This housing holds a tool changer's cams and shafts in 13 litres of oil. Datum: x down from the camshaft's axis, y from the vertical mounting face, z from the output shaft's axis.

- Camshaft: along y at z 150. Ø85 bearing cap at y 0, x 0.5; a lid carries the other end.
- Output shaft: along x at y 167. Ø80 support enters at x 325, Ø100 bearing sleeve at x −172.
- Motor pinion: along x at y 46, z 150; Ø58 spigot enters at x −152.
- Lever pivot: Ø20 along y at x 118, z 259, shoulder at y 86.
- Cams up to Ø260 enter at the back lid, y 227.
- Frame: M12 threads at z 320 (x −110, 50) and z −92 (x 150, 240); 8 mm pins at z 304 (x −110) and z −76 (x 240). Beyond x 287 it rises to y 17.
- Complete box: about 117 kg, centre at y 120.
- 600 a year.

Four axes must keep their distances, above all the 150 mm between camshaft and output shaft. One iron casting holds all their seats, apart from those in the lid, and is bored after stress relief.

- **Open back:** the Ø260 cams pass through it, and a single sand core shapes the inside. Walls are about 9 mm, with thicker bosses at the bores and ribs on the floor round the camshaft's cap. The large bores are cast 8 mm under size.
- **Ears:** the four M12 screws run through 42 mm long ears outside the oil room, so they need no seals. Two pin holes put the box back in place.
- **Stepped nose:** the part next to the frame ends at x 285, short of the frame's raised part. From y 42 on, the nose reaches out to x 325.
- **Sealing:** the lid lies metal to metal on the rim. A 3.2 × 1.95 mm groove for a cord runs inside its 13 screws.
- **Drain:** in the nose's face, the lowest wall.

The part in build123d (millimetres):

```python
"""Case. Grey iron case, open to the back; only its nose shows.

The brief's datum lies at x 50, y 245, z 0. Up is +z here, as the box is lifted by its eye bolt; on the machine +x points down.
"""

import math
from functools import cache
from build123d import *

COARSE = {3: 0.5, 4: 0.7, 5: 0.8, 6: 1, 8: 1.25, 10: 1.5, 12: 1.75, 16: 2}  # pitches of ISO 261
G1_8, G1_4, G1_2, G3_4 = 9.73, 13.16, 20.96, 26.44  # pipe threads of ISO 228
PIPE = {G1_8: 0.907, G1_4: 1.337, G1_2: 1.814, G3_4: 1.814}
DRILL_POINT = math.tan(math.radians(31)) / 2  # its height, in diameters
DRAFT, STOCK, ROOT_R = 1.5, 4, 3  # of sand castings: degrees, machining stock, fillets
HATCHES = [(73, 353), (69, 437)]
POT_R = 310
HINGE_R = 287
HINGE_Y = 119
TILTED_Y = HINGE_Y + POT_R - HINGE_R
REACH = 270
ARM_Y = TILTED_Y + REACH
NOSE_X = 375
NOSE_Y = 287
NOSE_TOP = 88
CASE_BOTTOM = -70
CASE_X0, CASE_X1, CASE_Y0, CASE_Y1, CASE_TOP, SUMP = -102, 335, 245, 472, 300, -100
WALL, LID_T, CASE_DRAFT, SPOT = 9, 12, 1, 4.5  # the flask parts at NOSE_Y; seats in the drafted walls are SPOT deep
LID_Y, CAP_BOSS, LID_BOSS = CASE_Y1 + LID_T, 124, 25
CORD_GROOVE = (3.2, 1.95)
CORD_INSET = 7.7
CORD_BEND = 7.8
FLOOR_Y, CASE_END = CASE_Y0 + 1, CASE_X0 + 2  # the cast walls lie behind their machined seats
CASE_OUTLINE = [(CASE_END, SUMP), (115, SUMP), (145, CASE_BOTTOM), (400, CASE_BOTTOM), (400, NOSE_TOP), (CASE_X1, NOSE_TOP), (CASE_X1, 110),
                (190, CASE_TOP), (CASE_END, CASE_TOP)]
CASE_EARS = [(-60, 320), (100, 320), (200, -92), (290, -92)]
LID_BOSSES = [(120, 287), (-20, 287), (-87, 287), (-87, 222), (-87, 78), (-87, -87), (5, -87), (108, -87), (230, -57), (362, -57), (362, 75),
              (306, 126), (243, 208)]
LID_PINS, LID_PIN_D = [(-55, 287), (290, -57)], 8  # the lid has a round hole for the first, and for the second a slot that points at it
CASE_PIN = (7.99, 10)
CASE_PIN_HOLE, CASE_PIN_OFFSET = 8.03, 16  # beside two of the screws that hold it
CAM_X = 50
CAM_Z = 150
PIVOT_X = 168
PIVOT_Z = 259
LEVER_HUB_Y0 = 335
THRUST_T = 4
OIL_Z = -15
PAD_X = -122
SLEEVE_HALF = 60
SLEEVE_L = 38
SUPPORT_L = 42
SIGHT_CORE = 20  # the sight glass's boss is cast hollow
DRAIN_BOSS, DRAIN_RISE = 34, 22  # the oval boss on the nose reaches so far above the drain
CAP_D = 85
SLEEVE_D = 100
SUPPORT_D = 80
MOUNT_D = 58
PIVOT_FOOT = 20
ECCENTRIC = 0.5
PINION_Y = 291
CAP_SPIGOT = 28
CAP_SHIM = 1.5
LEAD_IN, LEAD_ANGLE = 2.5, 30  # at the mouth of each bore that an O-ring enters
RIGHT, LEFT, BACK, FRONT, UP, DOWN = (1, 0, 0), (-1, 0, 0), (0, 1, 0), (0, -1, 0), (0, 0, 1), (0, 0, -1)


def place(x, y, z, way):
    """A place whose own z axis points the given way."""
    return Location(Plane((x, y, z), BACK if way[0] else RIGHT, way))


def polar(r, angle, about=(0, 0)):
    return about[0] + r * math.cos(math.radians(angle)), about[1] + r * math.sin(math.radians(angle))


def on_face(y, points, way):
    return [place(x, y, z, way) for x, z in points]


def circle_of(centre, r, count, start=0, z=0):
    return [centre * Pos(*polar(r, start + 360 / count * k), z) for k in range(count)]


def spokes(centre, count, start=0):
    return [centre * Rot(0, 0, start + 360 / count * k) for k in range(count)]


def each(outer, inner):
    return [a * b for a in outer for b in inner]


CAP_AT = [place(CAM_X + ECCENTRIC, CASE_Y0, CAM_Z, FRONT), place(CAM_X + ECCENTRIC, LID_Y, CAM_Z, BACK)]
CAP_SCREW_R = 52
CAP_SCREWS = circle_of(Pos(), CAP_SCREW_R, 4, 45, CAP_SHIM + 3.5)
PIVOT_AT = place(PIVOT_X, LEVER_HUB_Y0 - THRUST_T, PIVOT_Z, BACK)
MOUNT_AT = place(CASE_X0, PINION_Y, CAM_Z, LEFT)
MOUNT_SCREWS = [Pos(x, y, 12) for x in (-22, 22) for y in (-58, 58)]
SLEEVE_AT = place(PAD_X, ARM_Y, 0, LEFT)
SLEEVE_SCREWS = [Pos(x, y, 18) for x in (-47, 47) for y in (-47, 47)]
SUPPORT_AT = place(NOSE_X, ARM_Y, 0, RIGHT)
SUPPORT_SCREWS = circle_of(Pos(), 61, 4, 45, 8)
CASE_SCREWS = on_face(NOSE_Y, CASE_EARS, BACK)
CASE_PINS = on_face(CASE_Y0, [(x, z - math.copysign(CASE_PIN_OFFSET, z)) for x, z in CASE_EARS[::3]], BACK)
LID_SCREWS = on_face(LID_Y - 8, LID_BOSSES, BACK)
OIL_PLUGS = [place(90, HATCHES[1][1], CASE_TOP - SPOT, UP), place(NOSE_X + 4, 322, -20, RIGHT)]  # filler, drain
NOSE_PLUGS = [place(NOSE_X + OIL_Z, y, CASE_BOTTOM + SPOT, DOWN) for y in (ARM_Y - 20, ARM_Y + 20)]
SIGHT_AT = place(113, HATCHES[0][1], CASE_TOP - SPOT, UP)  # while oil shows in it, the bevel gear dips by its whole face
BREATHER_AT = place(CASE_END + SPOT, 400, 255, LEFT)  # on top, as the box hangs on the machining centre
LIFTING_AT = place(5, 365, CASE_TOP + 23, UP)  # M12 for an eye bolt, over the cam box's centre of mass
CASE_TIES = [place(x, y, SUMP + SPOT, DOWN) * Rot(0, 0, 90) for x, y in ((-35, 440), (-35, 310), (-80, 272))]
CUT = Mode.SUBTRACT
ON_BASE = (Align.CENTER, Align.CENTER, Align.MIN)
FACING = Plane.XZ  # sketches in x and z, as seen from the front
SIDE = Plane.YZ  # sketches in y and z, as seen from the nose's end


def block(x0, x1, y0, y1, z0, z1, mode=Mode.ADD):
    with Locations(((x0 + x1) / 2, (y0 + y1) / 2, (z0 + z1) / 2)):
        Box(abs(x1 - x0), abs(y1 - y0), abs(z1 - z0), mode=mode)


def boss(d, z0, z1, places=(Pos(),), mode=Mode.ADD):
    """A round boss from z0 to z1 along the axis of each place."""
    with Locations(*[p * Pos(0, 0, z0) for p in places]):
        Cylinder(d / 2, z1 - z0, align=ON_BASE, mode=mode)


def bore(d, z0, z1, places=(Pos(),)):
    boss(d, z0, z1, places, CUT)


def outline(points, radius=0):
    """A sketch through corners (u, v) or (u, v, radius)."""
    with BuildSketch(mode=Mode.PRIVATE) as sketch:
        with BuildLine():
            Polyline(*[p[:2] for p in points], close=True)
        make_face()
        for p in points:
            if r := p[2] if len(p) > 2 else radius:
                fillet(sketch.vertices().sort_by_distance((*p[:2], 0))[0], r)
    return sketch.sketch


def both_sides(points):
    """Half an outline with its mirror image about u = 0."""
    return points + [(-p[0], *p[1:]) for p in points[::-1]]


def oblong(u0, u1, v0, v1, radius=0):
    return outline([(u0, v0), (u1, v0), (u1, v1), (u0, v1)], radius)


def slab(sketch, start, end, plane=Plane.XY, mode=Mode.ADD):
    """Extrudes a sketch between two values of z, or of y on FACING, or of x on SIDE."""
    way = Vector(*[abs(v) for v in plane.z_dir])
    extrude(Pos(way * start) * (plane * sketch), end - start, dir=way, mode=mode)


def turned(points, mode=Mode.ADD, at=Pos()):
    """Revolves an outline of (diameter, z) about z."""
    revolve(at * (FACING * outline([(p[0] / 2, *p[1:]) for p in points])), Axis.Z.located(at), mode=mode)


def tap_drill(d, pitch=None):
    return round(d - (pitch or COARSE[d]) + 0.01, 1)


def turned_at(points, places, mode=Mode.ADD):
    with BuildPart(mode=Mode.PRIVATE) as feature:
        turned(points)
    with Locations(*places):
        add(feature.part, mode=mode)


def tap_hole(d, depth, places, top=0, pitch=None):
    """A blind thread, so deep under z = top of each place; the drill goes three pitches further."""
    core, end = tap_drill(d, pitch), top - depth
    floor = end - 3 * (pitch or COARSE[d])
    turned_at([(0, top), (d, top), (d, end), (core, end), (core, floor), (0, floor - DRILL_POINT * core)], places, CUT)


def lean(height, draft=DRAFT):
    """How far a drafted wall draws in over its height."""
    return abs(height) * math.tan(math.radians(draft))


def lead_in(d, places):
    """A cone at a bore's mouth, which squeezes an O-ring in."""
    turned_at([(0, 0), (d + 2 * lean(LEAD_IN, LEAD_ANGLE), 0), (d, -LEAD_IN), (0, -LEAD_IN)], places, CUT)


def drafted(sketch, start, end, plane=Plane.XY, mode=Mode.ADD, draft=DRAFT, edge=0):
    """Like slab, but it narrows from start to end, where its edge may be rounded."""
    way = Vector(*[abs(v) for v in plane.z_dir])
    for face in (Pos(way * start) * (plane * sketch)).faces():
        prism = Solid.extrude(face, way * (end - start))
        walls = [wall for wall in prism.faces() if abs(wall.normal_at().dot(way)) < 0.5]
        prism = prism.draft(walls, Plane(way * start, z_dir=way * (end - start)), draft)
        tip = prism.faces().sort_by(Axis((0, 0, 0), way * (end - start)))[-1]
        add(prism.fillet(edge, tip.edges()) if edge else prism, mode=mode)


def blended(plan, *lugs, radius=ROOT_R):
    """A sketch with others joined to it, and a fillet wherever two outlines cross."""
    with BuildSketch(mode=Mode.PRIVATE) as sketch:
        add([plan, *lugs])
        own = [Vector(v) for shape in (plan, *lugs) for v in shape.vertices()]
        fillet([v for v in sketch.vertices() if Vector(v) not in own], radius)
    return sketch.sketch


def circles(d, places=(Pos(),)):
    """A circle under each place, as seen along z."""
    with BuildSketch(mode=Mode.PRIVATE) as sketch:
        with Locations(*[(p.position.X, p.position.Y) for p in places]):
            Circle(d / 2)
    return sketch.sketch


def flank(half, height, edge=0):
    """One side of a cast rib or boss, from its top down into the wall that it stands on: drafted, with a fillet at the root."""
    root = half + lean(height)
    return [(half, height, edge), (root, -0.2, ROOT_R), (root + ROOT_R, -0.2), (root, -1)]


def cast_boss(d, height, places, edge=0, mode=Mode.ADD):
    turned_at([(0, height), *[(2 * p[0], *p[1:]) for p in flank(d / 2, height, edge)], (0, -1)], places, mode)


def cast_pad(sketch, height, places, mode=Mode.ADD):
    """Like cast_boss, for any rounded outline."""
    with BuildPart(mode=Mode.PRIVATE) as pad:
        slab(offset(sketch, ROOT_R + 0.5, mode=Mode.PRIVATE), -1, -0.2)
        drafted(sketch, -0.2, height)
        foot = Pos(0, 0, -0.2) * sketch
        fillet([edge for edge in pad.edges().group_by(Axis.Z)[2] if foot.distance_to(edge @ 0.5) < 0.1], ROOT_R)
    with Locations(*places):
        add(pad.part, mode=mode)


def cast_rib(width, height, start, end, places):
    """A round-topped rib along x of each place."""
    side = flank(width / 2, height, width / 3)
    rib = extrude(SIDE.offset(start) * outline(both_sides(side)), end - start, dir=RIGHT, mode=Mode.PRIVATE)
    with Locations(*places):
        add(rib)


def in_front(places):
    """Where places lie in a sketch on FACING."""
    return [(p.position.X, p.position.Z) for p in places]


def slot(centres, width, angle=0):
    with BuildSketch(mode=Mode.PRIVATE) as sketch:
        SlotCenterToCenter(centres, width, rotation=angle)
    return sketch.sketch


def case_plan(nose, inset=0):
    """The case from the front, its nose ending at that x."""
    with BuildSketch() as plan:
        add(outline(CASE_OUTLINE))
        add(oblong(-200, nose, -200, 400), mode=Mode.INTERSECT)
        if inset:
            offset(amount=-inset, kind=Kind.INTERSECTION)
        fillet(plan.vertices(), 6)
    return plan.sketch


def case_ear(x, z):
    edge, tip = CASE_TOP - 4 if z > 0 else CASE_BOTTOM + 4, z + math.copysign(17, z)
    return outline([(x - 24, edge), (x + 24, edge), (x + 18, tip, 14), (x - 18, tip, 14)])


def case_outside():
    x, y, z = LIFTING_AT.position
    sleeve_pad = oblong(PAD_X - STOCK - 2, CASE_X0 + 20, -SLEEVE_HALF - 3, SLEEVE_HALF + 3, 6)
    with BuildPart() as case:
        drafted(blended(case_plan(NOSE_X + 2 * STOCK), sleeve_pad), NOSE_Y, CASE_Y1 + STOCK, FACING, draft=CASE_DRAFT)
        # the shallow side with its ears, and the pads for lifting eye and motor mount
        drafted(blended(case_plan(CASE_X1), *[case_ear(*at) for at in CASE_EARS], radius=5), NOSE_Y, FLOOR_Y, FACING, draft=CASE_DRAFT)
        cast_boss(CAP_BOSS, STOCK + FLOOR_Y - CASE_Y0, on_face(FLOOR_Y, in_front(CAP_AT[:1]), FRONT))
        for at in CASE_EARS:
            drafted(case_ear(*at), NOSE_Y, CASE_Y0 - STOCK, FACING)
        drafted(blended(case_plan(NOSE_X, 0.2), oblong(x - 16, x + 16, CAM_Z, z + SPOT, 5), radius=5), NOSE_Y, y + 17, FACING, draft=CASE_DRAFT)
        for y in (FLOOR_Y, PINION_Y + 46):
            drafted(Pos(CASE_X0, CAM_Z) * outline([(10, -83), (10, 83), (-STOCK, 69, 3), (-STOCK, -69, 3)]), NOSE_Y, y, FACING)
    return case.part


CASE_SEATS = [(30, OIL_PLUGS[:1]), (40, [SIGHT_AT]), (38, [LIFTING_AT]), (20, NOSE_PLUGS), (28, CASE_TIES), (22, [BREATHER_AT])]


def inside_wall(outside, inward, places):
    """Carries places onto the drafted inside of the wall whose outline lies at that x or z."""
    way, moved = Vector(inward), []
    for at in (p.position for p in places):
        depth = outside * sum(inward) - at.dot(way) + WALL + lean(max(at.Y - NOSE_Y - WALL, 0), CASE_DRAFT)
        moved.append(Location(Plane(at + way * depth, way.cross(Vector(BACK)), way + Vector(FRONT) * lean(1, CASE_DRAFT))))
    return moved


def case_core():
    floor, post, ledge = FLOOR_Y + WALL, PIVOT_AT.position.Y, CASE_Y1 - 34
    rim = case_plan(NOSE_X) - case_plan(NOSE_X, WALL + lean(ledge - NOSE_Y - WALL, CASE_DRAFT) - 0.2)
    with BuildPart() as room:
        slab(case_plan(CASE_X1, WALL), floor, NOSE_Y + WALL, FACING)
        fillet(room.edges().group_by(Axis.Y)[0], 4)
        drafted(case_plan(NOSE_X, WALL), NOSE_Y + WALL, CASE_Y1 + STOCK, FACING, draft=CASE_DRAFT)
        drafted(oblong(NOSE_Y + WALL + 2, ARM_Y - SLEEVE_HALF - 2, -50, 50, 8), CASE_X0 + 20, PAD_X + WALL, SIDE, edge=4)
        # bosses behind the bores and the threads, and ribs on the floor
        cast_boss(CAP_BOSS, CASE_Y0 + CAP_SPIGOT - floor, on_face(floor, in_front(CAP_AT[:1]), BACK), mode=CUT)
        turned([(0, post + STOCK), (49, post + STOCK), (49, post - 5), (38, post - 16, 8), (44, floor - 0.2, 5), (56, floor - 0.2), (0, floor - 4)],
               CUT, place(PIVOT_X, 0, PIVOT_Z, BACK))
        cast_pad(blended(circles(105), circles(25, SUPPORT_SCREWS), radius=4), 29, inside_wall(NOSE_X, LEFT, [SUPPORT_AT]), CUT)
        turned([(0, -30), (122, -30), (110, -36), (0, -36)], CUT, SLEEVE_AT)
        slab(blended(rim, circles(LID_BOSS, [Pos(*at) for at in LID_BOSSES + LID_PINS])), ledge, CASE_Y1 + STOCK, FACING, CUT)
        turned_at([(0, 0), (LID_BOSS, 0), (8, -12), (0, -12)], on_face(ledge, LID_BOSSES + LID_PINS, BACK), CUT)
        cast_boss(18, 15, inside_wall(CASE_END, RIGHT, each([MOUNT_AT], MOUNT_SCREWS)), 2, CUT)
        cast_boss(24, 4.5, inside_wall(CASE_END, RIGHT, [BREATHER_AT]), 1, CUT)
        cast_boss(38, 5.5, inside_wall(CASE_TOP, DOWN, OIL_PLUGS[:1]), 2, CUT)
        cast_boss(42, 5.5, inside_wall(CASE_TOP, DOWN, [SIGHT_AT]), 2, CUT)
        cast_boss(14, 9, inside_wall(SUMP, UP, CASE_TIES), 2, CUT)
        cast_boss(24, 21, inside_wall(CASE_BOTTOM, UP, NOSE_PLUGS), 2, CUT)
        with BuildPart(mode=CUT):
            cast_rib(8, 12, 58, 400, spokes(on_face(floor, in_front(CAP_AT[:1]), BACK)[0], 6, 30))
            cast_rib(8, post - floor - 10, PIVOT_Z, CASE_TOP, [place(PIVOT_X, floor, 0, BACK) * Rot(0, 0, -90)])
        # stubs that core the bores
        for d, depth, at in ((CAP_D, 30, CAP_AT[0]), (SUPPORT_D, SUPPORT_L, SUPPORT_AT), (SLEEVE_D, SLEEVE_L, SLEEVE_AT), (MOUNT_D, 15, MOUNT_AT)):
            boss(d - 2 * STOCK, -depth, 10, [at])
        boss(SIGHT_CORE, -14, 10, [SIGHT_AT])
    return room.part


@cache
def cord_loop():
    """What the lid's cord encloses: it runs along the rim, and passes inside each screw and pin."""
    with BuildSketch(mode=Mode.PRIVATE) as loop:
        add(case_plan(NOSE_X, CORD_INSET))
        with Locations(*LID_BOSSES, *LID_PINS):
            Circle(CORD_BEND, mode=CUT)
        fillet(loop.vertices(Select.LAST), CORD_BEND)
    return loop.sketch


with BuildPart() as case:
    add(case_outside())
    add(case_core(), mode=CUT)
    block(PAD_X, OIL_PLUGS[1].position.X, CASE_Y0, CASE_Y1, -200, 400, Mode.INTERSECT)
    with BuildPart(mode=CUT):
        block(NOSE_X, 400, CASE_Y0, CASE_Y1, -200, 400)
        extrude(OIL_PLUGS[1] * Pos(0, DRAIN_RISE / 2) * slot(DRAIN_RISE, DRAIN_BOSS, 90), 6, dir=LEFT, mode=CUT)
    # seats, bores and holes
    block(PAD_X, CASE_X0, CASE_Y0, CASE_Y1, CAM_Z - 80, CAM_Z + 80, CUT)
    bore(50, 0, STOCK, [PIVOT_AT])
    for d, places in CASE_SEATS:
        bore(d, 0, SPOT, places)
    bore(CAP_D, -30, 0, CAP_AT[:1])
    bore(PIVOT_FOOT, -30, 0, [PIVOT_AT])
    bore(SUPPORT_D, -SUPPORT_L, 0, [SUPPORT_AT])
    bore(SLEEVE_D, -SLEEVE_L, 0, [SLEEVE_AT])
    bore(MOUNT_D, -15, 0, [MOUNT_AT])
    for d, at in ((CAP_D, CAP_AT[0]), (SUPPORT_D, SUPPORT_AT), (SLEEVE_D, SLEEVE_AT), (MOUNT_D, MOUNT_AT)):
        lead_in(d, [at])
    outer, inner = (offset(cord_loop(), side * CORD_GROOVE[0] / 2, mode=Mode.PRIVATE) for side in (1, -1))
    slab(outer - inner, CASE_Y1 - CORD_GROOVE[1], CASE_Y1, FACING, CUT)
    bore(LID_PIN_D, -22, 0, on_face(CASE_Y1, LID_PINS, BACK))
    bore(13.5, CASE_Y0 - NOSE_Y, 0, CASE_SCREWS)
    bore(CASE_PIN_HOLE, 0, CASE_PIN[1] + 2, CASE_PINS)
    bore(G1_2, -18, 0, OIL_PLUGS)
    bore(G3_4, -14, 0, [SIGHT_AT])
    bore(G1_4, -12, 0, [BREATHER_AT])
    tap_hole(G1_8, 9, NOSE_PLUGS, pitch=PIPE[G1_8])
    tap_hole(12, 22, [LIFTING_AT])
    bore(5, -38, -9, NOSE_PLUGS)  # to the bush in the output shaft's support
    tap_hole(6, 14, each(CAP_AT[:1], CAP_SCREWS), -CAP_SCREWS[0].position.Z)
    tap_hole(8, 19.5, each([SUPPORT_AT], SUPPORT_SCREWS), -8)
    tap_hole(8, 19.5, each([SLEEVE_AT], SLEEVE_SCREWS), -18)
    tap_hole(8, 15, each([MOUNT_AT], MOUNT_SCREWS), -12)
    tap_hole(8, 18, LID_SCREWS, -4)
    tap_hole(4, 7, CASE_TIES)

result = case.part
```
